The angle of a sander's mitre gauge is read at this small part. It stays still while a head with a scale turns beneath its tip.

Take the head's pivot and the table's surface as datum. The pointer sits on a steel bar, 0.2 mm below the surface, in a slot 16 mm wide. The bar has an M4 thread 75 mm behind the pivot, for a pan-head screw 8 mm across. The head's rim has a radius of 64 mm and is 13 mm high. Its ticks are 0.8 mm wide and run from the rim in to 60 mm radius, the long ones to 57 mm.

It must be possible to set it to zero at assembly. It bears no load beyond a knock from a hand or a workpiece. We fit one to each of 3,000 sanders a year.

The pointer has to climb from the bar over the head's rim, so it is a strip with two bends. I use 1 mm DC01, cut by laser, cranked and zinc plated.

The foot is 11 mm wide. It begins 0.2 mm below the table's surface, so it must fit inside the 16 mm slot or it would catch on the table. The upright stands 65 mm from the pivot, 1 mm clear of the turning rim. The upper arm passes 0.8 mm over the scale, close enough to read without much parallax.

From there it tapers to a tip 0.8 mm wide, the same as a tick, at 59 mm radius. That is 1 mm past the inner end of a short tick at 60 mm: the arm hides such a tick just when it is lined up, and only the long ones show, by 2 mm. An arm that stopped at 63 mm would show 3 mm of the short ticks, but it would have only 1 mm left beyond its bend, too little to hold in the die or to taper to a point. So I ask the head's designer to run the short ticks in to 56 mm radius and the long ones to 53 mm, which lets at least 3 mm of each show beyond the tip. A single 4.5 mm hole lets the pointer turn about its screw until it reads zero.

The part in FreeCAD (millimetres):

```python
"""Mitre pointer."""

import FreeCAD as App
import Part
from FreeCAD import Vector

CLEAR = {4: 4.5, 5: 5.5, 6: 6.6, 8: 9}  # clearance holes, ISO 273
PLATE_T = 1
MITRE_R = 64
MITRE_H = 13
MITRE_POINTER_Y = -75


def edges_at(shape, *corners):
    """The edges along y whose middles lie at these corners (x, z)."""
    middles = [Vector(x, 0, z) for x, z in corners]
    return [e for e in shape.Edges if any((e.CenterOfMass - m).Length < 1e-4 for m in middles)]


def pointer(step, rise, reach):
    """A cranked pointer of sheet, screwed down at its origin: it rises at x = step and ends in a point at x = reach."""
    t = PLATE_T
    section = [(-5.5, 0), (step, 0), (step, rise), (reach, rise),
               (reach, rise + t), (step - t, rise + t), (step - t, t), (-5.5, t)]
    points = [Vector(x, -5.5, z) for x, z in section]
    sheet = Part.Face(Part.makePolygon(points + points[:1])).extrude(Vector(0, 11, 0))

    # bent to an inside radius of t
    sheet = sheet.makeFillet(2 * t, edges_at(sheet, (step, 0), (step - t, rise + t)))
    sheet = sheet.makeFillet(t, edges_at(sheet, (step, rise), (step - t, t)))

    plan = [(-6, -5.5), (step + 1, -5.5), (reach, -0.4), (reach, 0.4), (step + 1, 5.5), (-6, 5.5)]
    points = [Vector(x, y, 0) for x, y in plan]
    blank = Part.Face(Part.makePolygon(points + points[:1])).extrude(Vector(0, 0, rise + t))
    hole = Part.makeCylinder(CLEAR[4] / 2, rise + t)
    return sheet.common(blank).cut(hole).removeSplitter()


gap = -MITRE_POINTER_Y - MITRE_R

result = pointer(gap - 1, MITRE_H + 1, gap + 5)
Part.show(result)
```
